Design the part that joins a small camera to the motor that keeps its picture level.

Datum: the motor's output face; depths run forward, toward the lens.
- Motor: three M2 threads on a 13 mm circle, and a 5 mm hollow shaft that passes the camera's lead.
- Camera: a 19 mm barrel, 16 g, its back face 5 mm deep. It must sit true to the axis.
- A fixed rib in the housing, 3 mm wide, stands below the axis from a radius of 9.8 mm outward. Its end comes back to 12.5 mm deep. The part must stop against it 2° beyond ±40° of roll.
- Motor torque at most 0.05 N m.
- The housing leaves 27 mm across. On one side M2 screw heads stand 2 mm into this room, to 11.5 mm from the axis.
- 100 a year.

The camera has to run true to the motor's axis, so a cup turned in one piece from 6061 is the natural form. Nothing on the cup centres it on the motor, though: its 2.4 mm holes let it sit 0.2 mm off the axis on the M2 screws. So the 7 mm hole in its floor is turned to H7 in one setting with the bore, and the screws are tightened with a stepped pin in place, a sliding fit 7 mm in that hole and 5 mm in the hollow shaft. The pin leaves room for the key beside it, and is drawn out forward before the camera and its lead go in.

It is 22 mm across and 15 mm long, which turns freely in the 27 mm housing and passes the screw heads at its side by 0.5 mm. The bore is 19.06 mm, a close fit for gluing, and holds 10 mm of the barrel. A step 5 mm deep sets the camera's back face. Behind it the bore narrows to 17.5 mm and leaves 3 mm for the heads of the M2 screws, over a 2 mm floor. A 7 mm hole in the floor passes the lead.

For the stop, a notch 3 mm deep is milled into the front rim. It starts 12 mm deep, so the rib's end clears it by 0.5 mm. It opens 42° to each side plus half the rib's width, so its flanks meet the rib at ±42°. The force there is about 5 N, little for a 1.5 mm wall.

CAD program (FreeCAD, mm):

```python
"""Camera carrier. The motor's output face is z = 0, the lens looks toward -z, and -y is down."""

import math
import FreeCAD as App
import Part
from FreeCAD import Vector

CLEAR = {2: 2.4, 2.5: 2.9, 3: 3.4, 4: 4.5, 5: 5.5}
LEAD_IN = 0.3
OUTPUT_SCREW_R = 6.5
MOTOR_SCREWS = (90, 210, 330)
CAMERA_D = 19
CARRIER_D = 22
CARRIER_L = 15
CARRIER_SEAT = 5
CARRIER_HOLE = 7  # H7, turned in one setting with the bore; a stepped pin from here into the motor's hollow shaft centres the cup while its screws are tightened
ROLL_RANGE = (-40, 40)
OVERRUN = 2
ROLL_RIB_W = 3
ROLL_NOTCH = 3


def tan(degrees):
    return math.tan(math.radians(degrees))


def polar(r, degrees):
    return r * math.cos(math.radians(degrees)), r * math.sin(math.radians(degrees))


def outline(points):
    return Part.Face(Part.makePolygon(points + points[:1]))


def wedge(half, inset, z, reach=30):
    """A sector about -y of that half angle, its sides moved in by inset."""
    apex = -inset / math.sin(math.radians(half))
    return outline([Vector(0, apex, z), Vector(-reach * tan(half), apex - reach, z), Vector(reach * tan(half), apex - reach, z)])


def lathe(points):
    """An (r, z) outline to revolve about z."""
    return outline([Vector(r, 0, z) for r, z in points])


def bores(d, points, z0, z1):
    """Upright holes from one height to another."""
    return [Part.makeCylinder(d / 2, abs(z1 - z0), Vector(x, y, min(z0, z1))) for x, y in points]


def ring(r):
    return [polar(r, a) for a in MOTOR_SCREWS]


CARRIER_FLOOR = 2


def carrier_bore():
    """From the mouth to the floor; the face that lies on the roll motor is z = 0."""
    r = CAMERA_D / 2 + 0.03
    return [(r + LEAD_IN, -CARRIER_L), (r, LEAD_IN - CARRIER_L), (r, -CARRIER_SEAT), (r - 0.8, -CARRIER_SEAT), (r - 0.8, -CARRIER_FLOOR), (CARRIER_HOLE / 2, -CARRIER_FLOOR), (CARRIER_HOLE / 2, 0)]


def roll_notch():
    """The track of the housing's rib, in the carrier's mouth."""
    return wedge(ROLL_RANGE[1] + OVERRUN, -ROLL_RIB_W / 2, -CARRIER_L, CARRIER_D).extrude(Vector(0, 0, ROLL_NOTCH))


profile = lathe([*carrier_bore(), (CARRIER_D / 2, 0), (CARRIER_D / 2, -CARRIER_L)])
carrier = profile.revolve(Vector(0, 0, 0), Vector(0, 0, 1), 360)
carrier = carrier.cut(bores(CLEAR[2], ring(OUTPUT_SCREW_R), -CARRIER_FLOOR, 0))
carrier = carrier.cut(roll_notch())

result = carrier.removeSplitter()
Part.show(result)
```
